This is the outer edge member of a welded vehicle frame, on the side away from the operator's console. It ties the ends of the frame's cross members together and carries the edge of the deck.

- Lengths count from its front end. Six cross members, 50 wide and 100 high with 2 mm walls, meet its inner face at 25, 725, 1,160, 1,315, 1,472 and 1,987 mm.
- A rear beam of the same section meets that face at 2,455 and ends flush with the part at 2,480. A 2 mm cap closes the part's rear end.
- A shallower rail, 50 wide and 60 high with 3 mm walls, continues from its front end with the tops level. It carries half of a drive wheel rated at 700 kg, whose axle lies 265 mm ahead of the first cross member.
- Two 2 mm deck sheets, which meet at 1,497 mm, are welded on top.
- Load: a 135 kg person on the edge, anywhere between cross members.
- It may stand out 60 mm at most from the inner face.
- Indoor and dock use, painted with the frame. 24 a year.

The longest unsupported stretch lies between the first two cross members, 700 mm. A 135 kg person in its middle gives 1,325 N × 700 / 4 = 232 N·m.

I take rectangular tube of 50 × 100 × 2 in S235, sawn square to 2,480. Its section modulus is about 15,000 mm³, so the stress is 15 MPa. The drive wheel asks for more. Half of 700 kg is 3,434 N, and if this part alone held it, 3,434 N × 265 = 910 N·m would add 61 MPa. Together that is 76 MPa at most, against a yield strength of 235. Strength therefore does not set the size; the joints do. At 100 high, its top and bottom faces line up with those of every cross member, so the welds run from face to face. The 2 mm wall equals theirs, and both sides of a seam heat alike. The 50 mm width stays inside the 60 allowed and gives the deck sheets a flat seat.

The front end needs a cap too. The rail that continues there is only 60 high, so on a bare tube its bottom wall would cross the open mouth with nothing to weld to, and the lowest 40 mm would stay open. I ask the frame's designer for a second cap like the one at the rear, 50 × 100 and 2 thick, welded on before the shallower rail. To make room for it, I ask that rail's designer to saw it to 488 instead of 490. The rail on the wheel's other side ends against the first cross member and keeps its 490. This part stays at 2,480, because the first cross member is flush with its front end and needs the full width to land on.

It has no holes, because everything that meets it is welded. One saw length replaces a row of short pieces between the cross members, which would each need aligning.

CAD program (build123d, mm):

```python
"""Far rail."""

import math
from build123d import *

RAIL = (50, 100, 2)
CORNER = 2  # a tube's corner radius, in walls
STEP_X = 250
REAR_X = 2730
size = RAIL
length = REAR_X - STEP_X
holes = ()
mitre = 0

w, h, wall = size
lean = math.tan(math.radians(mitre)) * h
with BuildPart() as part:
    with BuildSketch(Plane.YZ):
        RectangleRounded(w, h, CORNER * wall)
        RectangleRounded(w - 2 * wall, h - 2 * wall, (CORNER - 1) * wall, mode=Mode.SUBTRACT)
    extrude(amount=length + abs(lean))
    if mitre:
        split(bisect_by=Plane((length, 0, 0), z_dir=(h, 0, -lean)), keep=Keep.BOTTOM)
    if holes:
        add(list(holes), mode=Mode.SUBTRACT)

result = part.part
```
